Port half of the flooded, cylindrical fairing round a survey vehicle's aluminium hull. Six a year.

X from the nose; angles from the top to port.

- Outside Ø730, flush with neighbouring shells ending at X 1,404 and 3,206. The starboard half, its mirror image, meets it on the top and bottom lines.
- Supports: rings of radius 358.9. M6 threads at 15° and 165°, X 1,715, 1,885, 2,235, 2,405, 2,755 and 2,925; at 15° also X 1,420 and 3,190. There, at 165°, studs stand in Ø14 sleeves.
- Clear an aluminium beam that carries a sonar, X 1,500 to 2,945, 25 to 205 below the axis; a fairing covers this area.
- Clear three 216 × 80 plates on the top line, X 1,800, 2,320 and 2,840.
- Leave 220 × 90 ballast plates reachable on the bottom line, X 1,567 and 3,057.
- Fitted at 20 °C; reaches 50 °C in the sun.
- No pressure difference. Screw heads flush, except the studs.

Heat decides how this skin is held. ASA grows about 2.7 mm per metre over 30 °C, and the sun warms it while the shaded hull is still near 20 °C. Only the four screws at X 2,235 and 2,405 fix it, in round countersunk holes. All the others, and the stud sleeves, sit in slots with 5 mm of travel, 2.5 mm each way. The skin moves about 2.2 mm at the end screws, which are up to 815 mm from the nearest fixed ones, so 4 mm of travel would be 0.2 mm short each way. Its ends move as much, and would close gaps of 2 mm to the shells fore and aft, so these gaps are 2.5 mm.

Each long edge grows about 0.26 mm past its screws, so halves that met with no gap would press on each other. Both halves stop 0.5 mm short of the top and bottom lines, which leaves a 1 mm seam. In the sun it closes by about 0.5 mm.

ASA stands sun and seawater. The sheet is 6 mm thick, which fills the step between the rings and Ø730. The shape curves one way only, so it is cut flat and rolled hot over a form, without a deep mould.

A window from X 1,490 to 2,955 clears the beam. Notches along the top edge are 222 mm long, 6 more than the plates, so the skin can slide past them. Two along the bottom, 240 mm long, expose the ballast.

The model, in CadQuery:

```python
"""Port mid skin."""

import cadquery as cq

SKIN_R = 365
SKIN_WALL = 6
SEAM_GAP = 1  # between the halves, whose long edges each grow 0.26 in the sun
RING_GAP = 2.5  # to the shells fore and aft; the skin's ends move 2.2
SKIN_TRAVEL = 5  # over 30 degrees ASA grows 2.7 a metre, and a cool hull doesn't, so screws far from the skin's anchor sit in slots
STUD_ANGLE = 165
STUD_SLEEVE_D = 14
SKIN_ANGLES = (15, 165)
WINDOW_X, WINDOW_ANGLES = (1490, 2955), (92.5, 126)  # behind the flank fairing
PLATE_NOTCH_ANGLE = 6.7
PLATE_X = (1800, 2320, 2840)
PLATE_SIZE = (216, 80)
PLATE_SCREWS = (170, 44)
HULL_X = (1382, 3228)
SEAM_AT = 22
SKIN_ROW = 38
SEAM_X = (HULL_X[0] + SEAM_AT, HULL_X[1] - SEAM_AT)
MID_SKIN_X = (SEAM_X[0] + RING_GAP, SEAM_X[1] - RING_GAP)
RIB_X = [x + side * PLATE_SCREWS[0] / 2 for x in PLATE_X for side in (-1, 1)]
BALLAST_X = (1567, 3057)
BALLAST_NOTCH_L = 240
BALLAST_NOTCH_ANGLE = 9
CLEARANCE = {3: 3.4, 5: 5.5, 6: 6.6, 8: 9, 10: 11}
SUNK_HEAD = 2.24  # ISO 10642, in diameters


def around(x, r, angle):
    """A place on a ring about the hull axis that looks outward; the angle runs from the top towards port."""
    return cq.Location((0, 0, 0), (1, 0, 0), angle) * cq.Location((x, 0, r))


def cut_at(body, tool, places):
    for place in places:
        body = body.cut(cq.Workplane(obj=tool.val().moved(place)))
    return body


def countersunk(body, places, size, depth):
    r, head_r = CLEARANCE[size] / 2, SUNK_HEAD * size / 2
    tool = (
        cq.Workplane("XZ")
        .polyline([(0, 1), (head_r + 1, 1), (r, r - head_r), (r, -depth), (0, -depth)])
        .close()
        .revolve(360, (0, 0), (0, 1))
    )
    return cut_at(body, tool, places)


def skin_slots(body, places, d, head_d=0):
    """Holes in a skin, drawn out along x; with a head's diameter they are countersunk."""
    inward = cq.Plane(origin=(0, 0, 1), xDir=(1, 0, 0), normal=(0, 0, -1))
    slot = cq.Workplane(inward).slot2D(SKIN_TRAVEL + d, d).extrude(SKIN_WALL + 2)
    body = cut_at(body, slot, places)
    if head_d > 0:
        width = head_d + 2
        head = cq.Workplane(inward).slot2D(SKIN_TRAVEL + width, width).extrude((head_d - d) / 2 + 1.2, taper=45)
        body = cut_at(body, head, places)
    return body


def sector(x, angles):
    """An opening in the mid skin, square to the sheet."""
    return (
        cq.Workplane("XZ")
        .moveTo(x[0], SKIN_R - 2 * SKIN_WALL)
        .rect(x[1] - x[0], 3 * SKIN_WALL, centered=False)
        .revolve(angles[1] - angles[0], (0, 0), (1, 0))
        .rotate((0, 0, 0), (1, 0, 0), angles[0])
    )


STUD_X = (HULL_X[0] + SKIN_ROW, HULL_X[1] - SKIN_ROW)
MID_SCREWS = [(x, a) for x in RIB_X for a in SKIN_ANGLES] + [(x, SKIN_ANGLES[0]) for x in STUD_X]
ANCHOR_X = RIB_X[2:4]
PLATE_NOTCHES = [(x - (PLATE_SIZE[0] + SKIN_TRAVEL + 1) / 2, x + (PLATE_SIZE[0] + SKIN_TRAVEL + 1) / 2) for x in PLATE_X]
BALLAST_NOTCHES = [(x - BALLAST_NOTCH_L / 2, x + BALLAST_NOTCH_L / 2) for x in BALLAST_X]
STUD_SLOT_W = STUD_SLEEVE_D + 0.5


def make_port_mid_skin():
    skin = (
        cq.Workplane("XZ")
        .moveTo(MID_SKIN_X[0], SKIN_R - SKIN_WALL)
        .rect(MID_SKIN_X[1] - MID_SKIN_X[0], SKIN_WALL, centered=False)
        .revolve(180, (0, 0), (1, 0))
        .cut(cq.Workplane("XY").box(2 * HULL_X[1], SEAM_GAP, 3 * SKIN_R))
        .cut(sector(WINDOW_X, WINDOW_ANGLES))
    )
    for notch in PLATE_NOTCHES:
        skin = skin.cut(sector(notch, (-PLATE_NOTCH_ANGLE, PLATE_NOTCH_ANGLE)))
    for notch in BALLAST_NOTCHES:
        skin = skin.cut(sector(notch, (180 - BALLAST_NOTCH_ANGLE, 180 + BALLAST_NOTCH_ANGLE)))
    skin = countersunk(skin, [around(x, SKIN_R, a) for x, a in MID_SCREWS if x in ANCHOR_X], 6, SKIN_WALL + 1)
    skin = skin_slots(skin, [around(x, SKIN_R, a) for x, a in MID_SCREWS if x not in ANCHOR_X], CLEARANCE[6], SUNK_HEAD * 6)
    return skin_slots(skin, [around(x, SKIN_R, STUD_ANGLE) for x in STUD_X], STUD_SLOT_W)


result = make_port_mid_skin()
```
